A device on a rail is released from its front face, though the catch is at its back. This part carries a half turn of a screwdriver through the case. Depths are forward from the case back.

- At the back it drives a plastic cam with a 2.92 mm bore, from 0.9 to 4.7 mm.
- At the front it holds a plastic pointer collar with a 2.92 mm bore from 53 to 54 mm and a 5.4 mm counterbore in front of that.
- Between them it turns freely in passages that narrow to 3.2 mm.
- The surrounding face is at 55.5 mm; the part should end close to it.
- The cam works at 1.3 mm eccentricity against up to 8.5 N of spring.
- It goes in from the front, before the cam.
- 100,000 a year are needed.

The torque is small: 8.5 N × 1.3 mm = 11 N·mm before friction, which puts only about 2 MPa of shear in a 3 mm shank. The passages set the diameter. 3.0 mm runs free in the narrowest one and presses into the 2.92 mm bores of cam and collar.

A long plain pin with a small head is a cold-heading job, in soft low-carbon steel. The part is 54.9 mm long. Its head is 5 mm across and 1.8 mm high, sits in the collar's counterbore and stands 0.3 mm proud of the case face. A cross recess 3.2 mm wide and 1.4 mm deep takes the screwdriver. The back end is chamfered to start in the cam.

The model, in FreeCAD:

```python
"""Lock screw."""

import FreeCAD as App
import Part
from FreeCAD import Vector

CATCH_Z = (0.9, 2.8, 4.7)


def outline(points):
    return Part.Face(Part.makePolygon(points + points[:1]))


def turned(profile):
    face = outline([Vector(r, 0, z) for r, z in profile])
    return face.revolve(Vector(0, 0, 0), Vector(0, 0, 1), 360)


def cross(size, arm):
    a, s = arm / 2, size / 2
    return [(s, -a), (s, a), (a, a), (a, s), (-a, s), (-a, a), (-s, a), (-s, -a), (-a, -a), (-a, -s), (a, -s), (a, -a)]


LOCK_SCREW = [(0, CATCH_Z[0]), (1.2, CATCH_Z[0]), (1.5, CATCH_Z[0] + 0.4), (1.5, 54), (2.5, 54), (2.5, 55.2), (1.8, 55.8), (0, 55.8)]
LOCK_DRIVE = (cross(3.2, 0.8), 54.4)

screw = turned(LOCK_SCREW)
points, floor = LOCK_DRIVE
drive = outline([Vector(x, y, floor) for x, y in points]).extrude(Vector(0, 0, 2))

result = screw.cut(drive)
Part.show(result)
```
